Please cover the motor and the wiring at the back of a robot's elbow housing. Chips and coolant must stay out, and a fitter must be able to take the cover off without unplugging anything.

Datum is the motor's axis on the housing's rear face. That face is 218 mm wide, rounded below at 109 mm radius, and its top edge is at y 250. It has M5 threads at (±88, −51), (±102, 60), (±102, 170) and (±55, 243).

The motor stands 280 mm out. Its flange is 163 mm across the corners, and its plugs reach y 74. Cables lie up to 55 mm off the face, over most of it.

A cable outlet block stays on the housing: x ±30, y −104 to −89, standing 56 mm out. The cover must seal round it.

It carries no load but knocks. The head swings, so keep it light. Yearly need: 120.

Two depths are wanted: a shallow tray over the cables and a deep cup over the motor. One thin casting gives both without a seam. A356 is light, and a sand pattern suits 120 a year.

The cup is 182 mm across at its root with 4 mm walls. That leaves about 5 mm round the motor flange's corners, even with the 1.2° draft. It is 300 mm long, which leaves 16 mm behind the motor. At 376 mm, 92 mm would stay empty there, and the head would have to swing about 0.4 kg more. The tray is 75 mm deep and leaves 71 mm inside for cables that need 55.

A notch goes round the outlet block with a 2.2 mm gap, which a 3 mm foam strip fills. The cover then lifts straight off while block and cables stay. The flange has no gasket, so it must go on with a bead of non-hardening flange sealant, or coolant will creep in between it and the housing.

The flange is 7 mm thick. The cup leaves no room for a drill's chuck over the screws, so a disc cutter comes in from beside the flange and mills flat seats down to 5.5 mm for their heads.

The model, in CadQuery:

```python
"""Elbow cover."""

import math
import cadquery as cq

ELBOW_AXIS = (-262, -24)  # the motor's axis in the robot head's own coordinates; only its y is used, to find the housing's top edge
DRAFT = 1.2
EDGE_BREAK = 0.5
M5_CLEARANCE = 5.5


def polar(radius, angle, x=0, y=0):
    return x + radius * math.cos(math.radians(angle)), y + radius * math.sin(math.radians(angle))


CHEEK_TOP = 226
HOUSING_HALF = 109
HOUSING_TOP = CHEEK_TOP - ELBOW_AXIS[1]
ELBOW_COVER_SCREWS = [polar(102, a) for a in (210, 330)] + [(hand * 102, y) for hand in (1, -1) for y in (60, 170)] + [(hand * 55, HOUSING_TOP - 7) for hand in (1, -1)]
GLAND_BLOCK = (60, 15, 56)
ELBOW_GLAND_FACE = -104


def housing_outline(inset=0, z=0):
    half, top, corner = HOUSING_HALF - inset, HOUSING_TOP - inset, 32 - inset
    return (
        cq.Workplane("XY", origin=(0, 0, z))
        .moveTo(-half, top - corner)
        .lineTo(-half, -0.5)
        .tangentArcPoint((-0.5, -half), relative=False)
        .lineTo(0.5, -half)
        .tangentArcPoint((half, -0.5), relative=False)
        .lineTo(half, top - corner)
        .tangentArcPoint((half - corner, top), relative=False)
        .lineTo(corner - half, top)
        .tangentArcPoint((-half, top - corner), relative=False)
        .close()
        .val()
    )


def housing_slab(inset, height):
    """Cast metal in the housing's outline, from z = 0 up: it leans in by the draft."""
    lean = height * math.tan(math.radians(DRAFT))
    sections = [housing_outline(inset), housing_outline(inset + lean, height)]
    return cq.Workplane(obj=cq.Solid.makeLoft(sections, True))


def cup(d, height, edge):
    """A round cup with the draft on its side and a rounded end."""
    return cq.Workplane("XY").circle(d / 2).extrude(height, taper=DRAFT).faces(">Z").edges().fillet(edge)


def oblong(x0, x1, y0, y1, radius):
    return (
        cq.Sketch()
        .push([((x0 + x1) / 2, (y0 + y1) / 2)])
        .rect(x1 - x0, y1 - y0)
        .reset()
        .vertices()
        .fillet(radius)
    )


COVER_WALL, COVER_FLANGE, TRAY_INSET, TRAY_DEEP, ELBOW_CUP_D, ELBOW_CUP_END = 4, 7, 13, 75, 182, 300
COVER_SEAT, COVER_SEAT_D, COVER_SEAT_OFFSET = 5.5, 36, 13
ELBOW_COVER_OUTWARD = (210, 330, 0, 0, 180, 180, 90, 90)
NOTCH_GAP = 2.2
NOTCH_HALF, NOTCH_TOP = GLAND_BLOCK[0] / 2 + NOTCH_GAP, GLAND_BLOCK[2] + NOTCH_GAP
COVER_NOTCH = oblong(-NOTCH_HALF, NOTCH_HALF, -125, -72, 9.5)


def cover_seats(screws, outward):
    centres = [polar(COVER_SEAT_OFFSET, a, *at) for at, a in zip(screws, outward)]
    return (
        cq.Workplane("XY", origin=(0, 0, COVER_SEAT))
        .pushPoints(centres)
        .circle(COVER_SEAT_D / 2)
        .extrude(COVER_FLANGE - COVER_SEAT)
    )


def elbow_cover_casting():
    flange = housing_slab(0, COVER_FLANGE).faces("<Z or >Z").edges().chamfer(EDGE_BREAK)
    tray = housing_slab(TRAY_INSET, TRAY_DEEP).faces(">Z").edges().fillet(8)
    gland = (
        cq.Workplane("XY")
        .placeSketch(oblong(-NOTCH_HALF - 7, NOTCH_HALF + 7, ELBOW_GLAND_FACE + 2.5, -80, 4))
        .extrude(NOTCH_TOP + 8, taper=DRAFT)
    )
    return flange.union(tray).union(cup(ELBOW_CUP_D, ELBOW_CUP_END, 26)).union(gland)


def elbow_cover_core():
    tray = housing_slab(TRAY_INSET + COVER_WALL, TRAY_DEEP - COVER_WALL).faces(">Z").edges().fillet(5)
    return tray.union(cup(ELBOW_CUP_D - 2 * COVER_WALL, ELBOW_CUP_END - COVER_WALL, 26 - COVER_WALL))


def seat_rim(edge):
    """The outside edge of a screw seat, not the arc at the foot of its wall."""
    wall = edge.geomType() == "CIRCLE" and edge.radius() < COVER_SEAT_D
    return abs(edge.Center().z - COVER_SEAT) < 1e-3 and not wall


part = (
    elbow_cover_casting()
    .cut(elbow_cover_core())
    .cut(cq.Workplane("XY").placeSketch(COVER_NOTCH).extrude(NOTCH_TOP))
    .cut(cover_seats(ELBOW_COVER_SCREWS, ELBOW_COVER_OUTWARD))
)
part = part.edges().filter(seat_rim).chamfer(EDGE_BREAK)

screw_holes = cq.Workplane("XY").pushPoints(ELBOW_COVER_SCREWS).circle(M5_CLEARANCE / 2).extrude(COVER_FLANGE)
result = part.cut(screw_holes)
```
